Electrical gear for a welding turntable is mounted on the bench on one plate, which then goes into its cabinet through a clear door opening of 455 x 612 mm. Four M6 posts carry the plate, on a grid 400 wide and 490 high; take its centre as the datum.
The gear weighs about 5 kg. Two rails have M4 screws 330 apart, at 165 up and 190 down. Two inverters have M4 screws on 89 x 140, centred 15 down, at 15 and 135 right. A circuit card stands on M3 posts on 140 x 90, with two more midway along its long sides, centred 130 left and 15 down. The plate is part of the protective earth: two M6 studs for its earth wires are welded to its front, one 120 left and 240 down, the other 150 right and 130 down. Its back can't be reached once it's in place. 150 a year.

Gear must be changeable from the front alone, so every screw needs a thread in the plate itself. At 4 mm thick, an M4 thread has 4/0.7 = 5.7 turns, and no nuts are needed behind. That thickness also carries 5 kg between four posts without stiffening bends.

The plate is 440 x 530, which leaves 20 mm outside each post's centre and passes the door opening with 7.5 mm to spare on either side. Corners are rounded by 5 mm for the hands that fit it.

Galvanised sheet stays bare. The zinc protects it and still conducts, so earth contacts need no scraping as they would on paint.

The laser cuts the outline, the four 6.6 mm post holes and the pilot holes. Twelve M4 and six M3 threads are then tapped in a jig. The two earth studs are welded on last; the program below leaves them out.

The part in CadQuery (millimetres):

```python
"""Backplate, seen from the front. The origin lies on its back face, 25 below the centre of the posts' grid."""

import cadquery as cq

BACKPLATE_W = 440
BACKPLATE_H = 530
BACKPLATE_T = 4
BACKPLATE_Y = 25
POST_GRID = (400, 490)
RAIL_YS = (190, -165)
RAIL_SCREWS = 330
INVERTER_XS = (15, 135)
INVERTER_Y = 10
INVERTER_SCREWS = (89, 140)
CARD_AT = (-130, 10)
CARD_SCREWS = (140, 90)
CLEAR = {3: 3.4, 4: 4.5, 5: 5.5, 6: 6.6, 8: 9, 10: 11, 12: 13.5, 16: 17.5}


def corners(w, h, about=(0, 0)):
    return [(about[0] + i * w / 2, about[1] + j * h / 2) for i, j in ((-1, -1), (1, -1), (1, 1), (-1, 1))]


POST_HOLES = corners(*POST_GRID, (0, BACKPLATE_Y))
RAIL_HOLES = [(side * RAIL_SCREWS / 2, y) for y in RAIL_YS for side in (-1, 1)]
INVERTER_HOLES = [hole for x in INVERTER_XS for hole in corners(*INVERTER_SCREWS, (x, INVERTER_Y))]
CARD_HOLES = corners(*CARD_SCREWS) + [(0, side * CARD_SCREWS[1] / 2) for side in (-1, 1)]
CARD_POSTS = [(CARD_AT[0] + x, CARD_AT[1] + y) for x, y in CARD_HOLES]


result = (
    cq.Workplane("XY")
    .moveTo(0, BACKPLATE_Y)
    .rect(BACKPLATE_W, BACKPLATE_H)
    .extrude(BACKPLATE_T)
    .edges("|Z")
    .fillet(5)
    .faces(">Z")
    .workplane(origin=(0, 0, 0))
    .pushPoints(POST_HOLES)
    .hole(CLEAR[6])
    .pushPoints(RAIL_HOLES + INVERTER_HOLES)
    .hole(4)
    .pushPoints(CARD_POSTS)
    .hole(3)
)
```
